- Joins the starts of three 400 V windings into a star point and leads it to the neutral terminal in the tank's cover.
- Datum: x from the core's middle, y from its mid-plane towards the terminals, z from the top of the windings' end bars.
- End bars: copper, 50 wide, pointing outward 15° off y. They are centred near x −372, 48 and 468 and end at about y 193. The star bar is brazed on top of them.
- Neutral terminal: a flat face at z 322, looking down, with an M12 thread at x 285, y 125.
- Steel yoke clamps reach y 155, from z 12 to 138.
- Phase leads rise at y 214 and beyond. Their feet, 50 wide and 8 thick, lie on z 0 and reach in to y 162 at x −468, −48 and 372. Their tops turn in at z 314 to 322, at x −285, −95 and 95. Keep 10 away from them.
- Each winding feeds in 909 A; little flows to the neutral when the load is balanced.
- Under oil.
- 200 a year.

Between the windings the bar carries a full phase current, so I size that part first: 50 x 8 mm copper gives 909 / 400 = 2.3 A/mm², easy under oil.

It is one piece of 8 mm plate, cut like a comb and folded. Three feet 50 mm wide lie on the end bars, a spine joins them, and one arm rises to the terminal. Separate bars would need a joint at every branch, each a place to heat unseen inside the tank.

The upright part stands between y 196 and 204. That leaves 41 mm to the clamps and 10 mm to the phase leads. The spine starts at z 50, so it passes 42 mm above the phase leads' feet. My own feet come closest to the clamps: they end at y 162, 7 mm further out and 4 mm lower, so 8 mm away. That is ample under oil at 400 V. At the top it folds inward and ends 22 mm past the centre of a 13.5 mm hole, which gives an M12 bolt some play. Both folds turn the same way, with a 10 mm inside radius. The copper stays bare, since oil keeps it from tarnishing.

CAD program (FreeCAD, mm):

```python
"""Star bar."""

import FreeCAD as App
import Part
from FreeCAD import Vector

CLEAR = {4: 4.5, 4.8: 5.5, 5: 5.5, 6: 6.6, 8: 9, 10: 11, 12: 13.5, 16: 17.5, 20: 20.5}
BAR_T = 8
TANK_L = 1320
TANK_H = 1050
GASKET_T = 6
COVER_Z = TANK_H + GASKET_T - 1  # the gasket is squeezed by a sixth
PACKETS = ((210, 66), (180, 126), (140, 168), (90, 200))  # strip width and stack of the stepped core, in a circle of 220
LEG_PITCH = 420
WINDOW_H = 460
CORE_PAD = 20
WINDOW_Z = CORE_PAD + PACKETS[0][0]
YOKE_Z = WINDOW_Z + WINDOW_H
COIL_RING = 30
LV_BUSHING_X, LV_BUSHING_Y = [(k - 1.5) * 190 for k in range(4)], 125  # a, b, c, n
LV_UNDER = 35
STEM_HEAD = 20
LEAD_W = 50
LEAD_SHIFT = 48
LEAD_FOOT_Y = 162
NEUTRAL_LEAD_Y = 204
COIL_BAR_LIFT = 10
LEAD_Z = YOKE_Z - COIL_RING + COIL_BAR_LIFT + BAR_T
LEAD_RISE = COVER_Z - LV_UNDER - STEM_HEAD - LEAD_Z
UP = Vector(0, 0, 1)
RIGHT = Vector(1, 0, 0)
IN = Vector(0, 1, 0)


def about(size, middle=0):
    return middle - size / 2, middle + size / 2


def row(count, pitch, middle=0):
    return [middle + (i - (count - 1) / 2) * pitch for i in range(count)]


def prism(points, way):
    """Extrudes a polygon along a vector."""
    return Part.Face(Part.makePolygon(points + points[:1])).extrude(way)


def round_bends(sheet, y, r):
    """Rounds the long edges at y."""
    edges = [e for e in sheet.Edges if abs(e.Length - TANK_L) < 0.01 and abs(e.CenterOfMass.y - y) < 0.01]
    return sheet.makeFillet(r, edges)


def lv_lead(y, shape, stem):
    """Laps a coil's bar, rises outside the clamp, and turns in under its bushing's stem."""
    inside = 10
    end = LV_BUSHING_Y - 22
    section = [
        (LEAD_FOOT_Y, 0),
        (y, 0),
        (y, LEAD_RISE),
        (end, LEAD_RISE),
        (end, LEAD_RISE - BAR_T),
        (y - BAR_T, LEAD_RISE - BAR_T),
        (y - BAR_T, BAR_T),
        (LEAD_FOOT_Y, BAR_T),
    ]
    sheet = prism([Vector(-TANK_L / 2, a, b) for a, b in section], RIGHT * TANK_L)
    sheet = round_bends(sheet, y, inside + BAR_T)
    sheet = round_bends(sheet, y - BAR_T, inside)
    lead = sheet.common(prism([Vector(a, 0, b) for a, b in shape], IN * (y + BAR_T)))
    hole = Part.makeCylinder(CLEAR[12] / 2, 3 * BAR_T, Vector(stem, LV_BUSHING_Y, LEAD_RISE - 2 * BAR_T), UP)
    return lead.cut(hole).removeSplitter()


feet_at, stem, low = row(3, LEG_PITCH, LEAD_SHIFT), LV_BUSHING_X[3], 50
comb = [corner for x in feet_at for a, b in [about(LEAD_W, x)] for corner in ((a, low), (a, 0), (b, 0), (b, low))][1:-1]
(left, right), high = about(LEAD_W, stem), low + LEAD_W

result = lv_lead(NEUTRAL_LEAD_Y, [*comb, (comb[-1][0], high), (right, high), (right, LEAD_RISE), (left, LEAD_RISE), (left, high), (comb[0][0], high)], stem)
Part.show(result)
```
